- Spins at 3,000 rpm under a mower deck and carries two swinging knives.
- Datum: spindle axis and this part's upper face.
- Spindle flange above: 80 mm across, with a spigot 35.97 mm in diameter and 5 mm long pointing down, and M8 threads 31 mm either side of the axis. An M10 centre screw with a 44 mm washer clamps from below.
- Knives hang below, pivoting 165 mm either side of the axis. Each pivot bolt has a plain pilot, 12.95 mm in diameter and 6 mm long, then an M12 thread for a nut on top.
- Pull per pivot: 4.1 kN from the knife and 1.2 kN from the bolt and nut.
- Drive torque 11 N m, with sudden blows from stumps.
- Wet grass, grit.
- 500 a year.

Balance and a true centre matter most at this speed, so the bar is symmetrical and centred by a 36 mm bore on the spigot, with only 0.03 mm of play. It is laser cut from flat S355, and the bores that locate are then machined.

Thickness is 6.35 mm. That exceeds the 5 mm spigot and the 6 mm pilots, so the washer and the nuts clamp the bar itself.

The outline tapers from 84 mm at the middle to 48 mm at the pivots. The most stressed section is across the centre bore, with 48 x 6.35 = 305 mm². Knife, bolt and half the bar's own mass pull there with 4.1 + 1.2 + 4.7 = 10 kN, or 33 MPa. The rest is reserve for stumps.

The knife holes are a plain 13 mm, with a 0.5 mm chamfer below that clears the corner of the bolt's shoulder. The two 9 mm holes leave the M8 screws free, since the spigot does the centring.

CAD program (CadQuery, mm):

```python
"""Blade bar. Its origin is on the spindle axis in the lower face; the upper face, the brief's datum, is at z = 6.35."""

import math
import cadquery as cq

LEVER_T = 6.35
CLEAR = {3: 3.4, 4: 4.5, 5: 5.5, 6: 6.6, 8: 9, 10: 11, 12: 13}  # holes for screws
LEAD_IN = 0.5  # chamfer at the mouth of a fitting bore
EDGE_BREAK = 0.3  # on cut edges that a hand meets, of pieces too large to tumble
KNIFE_PILOT_D = 13
KNIFE_PIVOT = 165
ADAPTER_BOLT_R = 31
SPIGOT_D = 36
END_R, MIDDLE_R = 24, 42

ADAPTER_BOLTS, KNIFE_HOLES = ([(r, 0), (-r, 0)] for r in (ADAPTER_BOLT_R, KNIFE_PIVOT))

# where the straight runs touch the end and middle circles
c = (MIDDLE_R - END_R) / KNIFE_PIVOT
s = math.sqrt(1 - c**2)
end_x, end_y = KNIFE_PIVOT + END_R * c, END_R * s
middle_x, middle_y = MIDDLE_R * c, MIDDLE_R * s

blank = (
    cq.Workplane("XY")
    .moveTo(end_x, -end_y)
    .threePointArc((KNIFE_PIVOT + END_R, 0), (end_x, end_y))
    .lineTo(middle_x, middle_y)
    .threePointArc((0, MIDDLE_R), (-middle_x, middle_y))
    .lineTo(-end_x, end_y)
    .threePointArc((-KNIFE_PIVOT - END_R, 0), (-end_x, -end_y))
    .lineTo(-middle_x, -middle_y)
    .threePointArc((0, -MIDDLE_R), (middle_x, -middle_y))
    .close()
    .extrude(LEVER_T)
    .faces("|Z")
    .edges()
    .chamfer(EDGE_BREAK)
)

result = (
    blank.faces(">Z")
    .workplane(origin=(0, 0, 0))
    .cskHole(SPIGOT_D, SPIGOT_D + 2 * LEAD_IN, 90)
    .faces(">Z")
    .workplane(origin=(0, 0, 0))
    .pushPoints(ADAPTER_BOLTS)
    .hole(CLEAR[8])
    .faces("<Z")
    .workplane(origin=(0, 0, 0))
    .pushPoints(KNIFE_HOLES)
    .cskHole(KNIFE_PILOT_D, KNIFE_PILOT_D + 2 * LEAD_IN, 90)
)
```
